Cover under the arm end of a spraying drone; it also carries the spray nozzle.

- Datum: arm axis below the motor; x outward, z up. The arm droops 1° outward.
- Outboard it meets a round deck, 124 mm across, at z = 20.5, with a screw hole in an ear at x = 66; toward the arm the deck runs on, 66 mm wide, to x = −62.5. Inboard of x = −62 it meets a flat plate at z = −23, with screw holes at x = −92 and −152, y = ±35. Between deck and plate a bulkhead round the arm, up to 57 mm wide, fills the step.
- It must clear an electronics lid that reaches down to z = −43.7, from x = −158 to −18, y = ±26. Its flange, 1.2 mm thick under the plate, reaches x = −160 to −16, y = ±28.
- Nozzle stalk: 40 mm flange against the underside at x = 0, z = −50, with three screws on a 15 mm radius. It and the nozzle weigh about 70 g.
- A 16 × 34 mm signal lens shines down at x = −150.
- Rain, spray, vibration; 20,000 a year.

The cover meets two surfaces 43.5 mm apart in height, so its rim has a step at x = −62, and the mould parts along that step. A bowl under the motor, 120 mm across at the top, runs into a 61 mm wide trough under the electronics.

It holds a shaking nozzle, so I choose glass-filled nylon, PA6-GF30, with 1.8 mm walls; square to its slope, the bowl's side is 1.5 to 1.7 mm. The floor's inside is at z = −48.2, which leaves 4.5 mm below the electronics lid; beside the lid's flange 0.7 mm is left.

Five bosses at the rim take thread-forming screws directly, so no inserts are needed. They stand outside the main wall or at its edge, and small ribs tie them in. Three more bosses, 8 mm above the floor, take the nozzle stalk's screws from below.

The lens opening is 0.2 mm larger than the lens. Water that gets in leaves by a 4 mm hole in the floor. The arm's droop puts the floor's lowest point at x = 25, so the hole is at x = 24, just outside the stalk's flange. A hole inboard of the bowl, at x = −34, would leave about 1 ml in it, up to 1 mm deep.

CAD program (CadQuery, mm):

```python
"""Pod cover."""

import math
import cadquery as cq

BOTH = (-1, 1)


def polar(radius, degrees):
    return radius * math.cos(math.radians(degrees)), radius * math.sin(math.radians(degrees))


def four(x, y, centre=(0, 0)):
    return [(centre[0] + i * x, centre[1] + j * y) for i in BOTH for j in BOTH]


DECK_Z = 20.5
GATE_PAD = 62.5  # flats on deck and pod where their gates are cut off
ESC_PLATE_Z = -23
ESC_END = -168
POD_BOTTOM, POD_WALL, POD_R, POD_HALF = -50, 1.8, (60, 33), 32
POD_SCREWS, POD_TIP = four(30, 35, (-122, 0)), (66, 0)
LENS_X, LENS_SIZE = -150, (16, 34)
STALK_SCREWS = [polar(15, 120 * k) for k in range(3)]


def facing_down(z):
    """A workplane at height z that extrudes downward; its y runs along -y."""
    return cq.Workplane(cq.Plane(origin=(0, 0, z), xDir=(1, 0, 0), normal=(0, 0, -1)))


def oblong(plane, width, height, radius):
    """Draws a rectangle with rounded corners."""
    return plane.rect(width - 2 * radius, height - 2 * radius).offset2D(radius)


STALK_BOSS = 10
POD_BOSSES = ((POD_SCREWS, ESC_PLATE_Z, 8), ([POD_TIP], DECK_Z, 8), (STALK_SCREWS, POD_BOTTOM + STALK_BOSS, STALK_BOSS))


def pod_body(inset):
    bottom = POD_BOTTOM + inset
    bowl = (
        cq.Workplane("XZ")
        .polyline([(0, bottom), (POD_R[1] - inset / 2, bottom), (POD_R[0] - inset, DECK_Z), (0, DECK_Z)])
        .close()
        .revolve(360, (0, 0), (0, 1))
        .faces("<Z")
        .edges()
        .fillet(12 - inset)
        .rotate((0, 0, 0), (0, 0, 1), 180)
    )
    arm = (
        oblong(facing_down(DECK_Z).center((ESC_END - 1) / 2, 0), -ESC_END + 1 - 2 * inset, 2 * (POD_HALF - inset), 11 - inset)
        .extrude(DECK_Z - bottom, taper=2)
        .faces("<Z")
        .edges()
        .fillet(6 - inset)
    )
    return bowl.union(arm)


# Inboard of the motor the cover's rim drops to the heat plate.
pod_step = (
    cq.Workplane("XZ")
    .polyline([(-260, ESC_PLATE_Z), (-64, ESC_PLATE_Z), (-61.5, DECK_Z + 1), (-260, DECK_Z + 1)])
    .close()
    .extrude(120, both=True)
)

cover = pod_body(0).cut(pod_step)

# screw bosses and the ribs that tie them to the wall
ribs = [(x, y - math.copysign(4, y)) for x, y in POD_SCREWS]
cover = (
    cover.union(facing_down(ESC_PLATE_Z).pushPoints(ribs).rect(3, 6).extrude(8, taper=1))
    .union(facing_down(ESC_PLATE_Z).pushPoints(POD_SCREWS).circle(7 / 2).extrude(8, taper=1))
    .union(facing_down(DECK_Z).center(POD_TIP[0] - 6, 0).rect(10, 3).extrude(8, taper=1))
    .union(facing_down(DECK_Z).pushPoints([POD_TIP]).circle(7 / 2).extrude(8, taper=1))
    .union(oblong(facing_down(DECK_Z), 10, 2 * GATE_PAD, 1).extrude(POD_WALL, taper=1))
)

cover = cover.cut(pod_body(POD_WALL))

cover = cover.union(
    cq.Workplane("XY", origin=(0, 0, POD_BOTTOM + 1))
    .pushPoints(STALK_SCREWS)
    .circle(6.5 / 2)
    .extrude(STALK_BOSS - 1, taper=1)
)
for places, top, depth in POD_BOSSES:
    cover = cover.cut(facing_down(top).pushPoints(places).circle(2.4 / 2).extrude(depth, taper=0.5))

lens = oblong(cq.Workplane("XY", origin=(LENS_X, 0, POD_BOTTOM)), LENS_SIZE[0] + 0.2, LENS_SIZE[1] + 0.2, 7.1).extrude(3)
drain = cq.Workplane("XY", origin=(24, 0, POD_BOTTOM - 1)).circle(4 / 2).extrude(4)  # where the drooping floor is lowest
cover = cover.cut(lens).cut(drain)

result = cover
```
